The shelf carries a quadcopter's autopilot above its power board and anchors the battery leads. The datum is the centre of its standoff pattern, y to the rear, in mm.

- Below: four standoffs with M3 threads on a 45 square.
- Above: the autopilot, 44 x 84, 33 g, centred on a foam pad 36 x 60 and 3 thick. Screw heads 1.65 high are acceptable under it.
- Behind: two battery leads, each 4 in diameter, run side by side under the shelf at y 51. A tie 2.5 wide must hold them there against a 40 N pull to the rear.
- At the sides: signal leads run down 28 from the centreline.

Live solder joints lie 9 below. Make 500 a year.

With live joints underneath, I want an insulator. Phenolic laminate 1.5 mm thick is enough for a 33 g autopilot, and it is routed from sheet.

The plate is 52 x 84 mm: as long as the autopilot, and 2 mm short of the leads on each side. Four 3.2 mm holes take the M3 screws, whose heads stay 1.35 mm below the autopilot because the foam is 3 mm thick.

A tongue 20 mm wide runs back to y 56. Two 3.2 mm holes, 9 mm apart at y 51, let the tie pass down on either side of the two leads. Behind each hole 3.4 mm of sheet remains. The 40 N pull shears four such strips: 40 / (4 x 3.4 x 1.5) = 2 MPa. Whether the tie grips the leads firmly enough has to be tested.

CAD program (build123d, mm):

```python
"""Shelf."""

from build123d import *

M3_CLEAR = 3.2
STACK_PITCH = 45
SHELF_SIZE, SHELF_T = (52, 84), 1.5
TONGUE_W = 20
TONGUE_END_Y = 56
TIE_Y = 51
TIE_T = 1
BATTERY_LEAD_D = 4


def outline(points, plane=Plane.XY):
    """A polygon of (x, y) or (x, y, corner radius)."""
    with BuildSketch(plane) as sketch:
        with BuildLine():
            Polyline([p[:2] for p in points], close=True)
        make_face()
        for x, y, r in (p for p in points if len(p) == 3):
            fillet(sketch.vertices().sort_by_distance((x, y, 0))[0], r)
    return sketch.sketch


w, end, tongue = SHELF_SIZE[0] / 2, SHELF_SIZE[1] / 2, TONGUE_W / 2
half = [(w, -end, 6), (w, end, 6), (tongue, end, 3), (tongue, TONGUE_END_Y, 3)]
with BuildPart() as shelf:
    extrude(outline(half + [(-x, y, r) for x, y, r in half[::-1]]), SHELF_T, dir=(0, 0, 1))
    with GridLocations(STACK_PITCH, STACK_PITCH, 2, 2):
        Hole(M3_CLEAR / 2)
    with Locations((0, TIE_Y)), GridLocations(2 * BATTERY_LEAD_D + TIE_T, 0, 2, 1):
        Hole(M3_CLEAR / 2)

result = shelf.part
```
